A corridor robot carries a floor-sensor bar on two swinging arms. Design the hinge bracket that holds one arm under the deck. We need 10 a year.

Take the pivot axis as datum. The deck's flat underside is 13 mm above it; the deck is 12 mm plywood. The arm is 8 mm square, ends 6 mm above the pivot, hangs straight down and has a 0.5 mm nylon washer on each side. The pivot is an M3 bolt, 25 mm long, lying across the robot, with a washer, a wave washer and a lock nut outside your part.

The arm must stop dead when upright, so that it can't swing forward. It must be free to fold aft by 70 degrees and stop there. Worst load, in reverse: 85 N pushing the arm forward, 102 mm below the pivot. Indoors, with some wet floor cleaning.

The forward push sets the shape. About the pivot it is 85 × 102 = 8.7 N·m, so a stop close to the pivot would see a very large force. I put the stop 14 to 24 mm below the pivot, where it takes about 360 N at its lower edge.

Two 4 mm cheeks stand 9 mm apart, for the arm and its washers. That makes 17 mm across, which leaves the bolt room for washers and nut. A sloped pad under the foot meets the arm's aft face at 70 degrees.

The 4 mm foot runs from 24 mm ahead to 28 mm behind, with a 3.5 mm screw near each end. The aft screw then holds about 85 × 115/46 = 210 N.

It is printed in PETG on its foot, with five perimeters and 60% infill. The front stop bridges only 9 mm between the cheeks. Small chamfers at the mouth lead the arm in.

CAD program (CadQuery, mm):

```python
"""Hanger fork. The hanger's hinge, under the deck; the origin is on the pivot."""

import math

import cadquery as cq

CLEAR = {2.2: 2.5, 2.5: 2.8, 3: 3.4, 3.5: 3.9, 4: 4.5, 6: 6.6}
PRINTED_FOOT = 4
WASHER_T = 0.5
HANGER = 8
HINGE_DROP, HINGE_SWING, HINGE_CHEEK, HINGE_FOOT, HINGE_SCREW_Y = 13, 70, 4, (-24, 28), (-18, 22)
HINGE_STOP_T, HINGE_STOP_DOWN, HINGE_BACK_STOP = 8, (14, 24), (9, 15)  # how far along the hanger each stop bears
HINGE_IN = HANGER + 2 * WASHER_T

foot, stop, low = HINGE_DROP - PRINTED_FOOT, -HANGER / 2 - HINGE_STOP_T, -HINGE_STOP_DOWN[1]
front, back = HINGE_FOOT
swing = math.radians(HINGE_SWING)
folded = [
    (
        HANGER / 2 * math.cos(swing) + down * math.sin(swing),
        HANGER / 2 * math.sin(swing) - down * math.cos(swing),
    )
    for down in HINGE_BACK_STOP
]

# the room between the cheeks, less the two stops
room = (
    cq.Workplane("YZ")
    .polyline([
        (front, low),
        (stop, low),
        (stop, -HINGE_STOP_DOWN[0]),
        (stop + HINGE_STOP_T, -HINGE_STOP_DOWN[0]),
        (stop + HINGE_STOP_T, low),
        (back, low),
        (back, foot),
        (folded[1][0], foot),
        folded[1],
        folded[0],
        (folded[0][0], foot),
        (front, foot),
    ])
    .close()
    .extrude(HINGE_IN / 2, both=True)
)

fork = (
    cq.Workplane("YZ")
    .polyline([(back, HINGE_DROP), (front, HINGE_DROP), (front, foot), (stop, low), (HANGER / 2, low), (back, foot)])
    .close()
    .extrude(HINGE_IN / 2 + HINGE_CHEEK, both=True)
    .cut(room)
)

# the cheeks' inner bottom edges
fork = (
    fork.edges("|Y and <Z")
    .filter(lambda e: abs(e.Center().x) < HINGE_IN / 2 + HINGE_CHEEK / 2)
    .chamfer(0.6)
)

fork = fork.faces(">X").workplane(origin=(0, 0, 0)).hole(CLEAR[3])
fork = (
    fork.faces(">Z")
    .workplane(origin=(0, 0, HINGE_DROP))
    .pushPoints([(0, y) for y in HINGE_SCREW_Y])
    .hole(CLEAR[3.5])
)

result = fork
```
